- Passes a steering servo's motion to a model truck's tie rod.
- Datum: top face of the servo's horn, on its pin; z up, mm.
- Horn pin: a nylon spacer, 4 across, from z 0 to 3, clamped under a 5 mm washer and lock nut. The link turns on it.
- Tie rod pivot, 20 away: a spacer whose top is at z 0.3 is clamped against the link by a 2 mm thread-forming screw from below, which reaches 5 further up. The rod's force acts at z −1.25.
- Push or pull of up to 16 N at servo stall.
- Needed: 150 a year, for indoor use.

The two ends differ: one turns on a spacer, the other holds a screw. The horn end is a flat eye 2.5 mm thick, which leaves 0.5 mm along its 3 mm spacer, and it is reamed to 4.1 mm to keep play small. The other end is a boss 5.6 mm across and high, so the screw's 5 mm all find plastic.

Push and pull act at different heights, 2.8 mm apart, so the link also bends, most of all near the boss. Its 5 mm wide shank is therefore 3.7 mm deep there. About 48 N mm on 5 × 3.7² / 6 = 11.4 mm³ gives 4.2 MPa, and the pull adds 0.9 MPa. The added depth stops short of the eye, to clear the washer.

PETG is printed solid with the flat side on the bed and the boss up, so the layers run along the pull.

CAD program (CadQuery, mm):

```python
"""Drag link.

The origin is midway between the pivots, on the underside, 0.3 above the horn's top face; the horn pin is at x = 10.
"""

import cadquery as cq

PUSH = 0.2
RUN = 0.3
PILOT = 1.6
BOSS = 5.6
THIN = 1.2
SLEEVE = (4, 3)
EYE_D = 4.1
EYE_R = 3.8
ROD_T = SLEEVE[1] - RUN - PUSH
LINK_L = 20
LINK_T = 5

shank_l = LINK_L - EYE_R - 0.5

eye = cq.Workplane("XY", origin=(LINK_L / 2, 0, 0)).circle(EYE_R).extrude(ROD_T)  # the eye on the horn
shank = (
    cq.Workplane("XY", origin=(-LINK_L / 2, 0, 0))
    .box(shank_l, BOSS - 0.6, ROD_T + THIN, centered=(False, True, False))  # the shank is deeper than the eye
)
boss = cq.Workplane("XY", origin=(-LINK_L / 2, 0, 0)).circle(BOSS / 2).extrude(LINK_T + 0.6)

link = (
    cq.Workplane("XY")
    .rect(LINK_L, BOSS - 0.6)
    .extrude(ROD_T)
    .union(eye)
    .union(shank)
    .union(boss)
    .faces("<Z")
    .workplane(origin=(LINK_L / 2, 0, 0))
    .hole(EYE_D)
    .faces("<Z")
    .workplane(origin=(-LINK_L / 2, 0, 0))
    .cskHole(PILOT, PILOT + 2 * 0.3, 90)
)

result = link
```
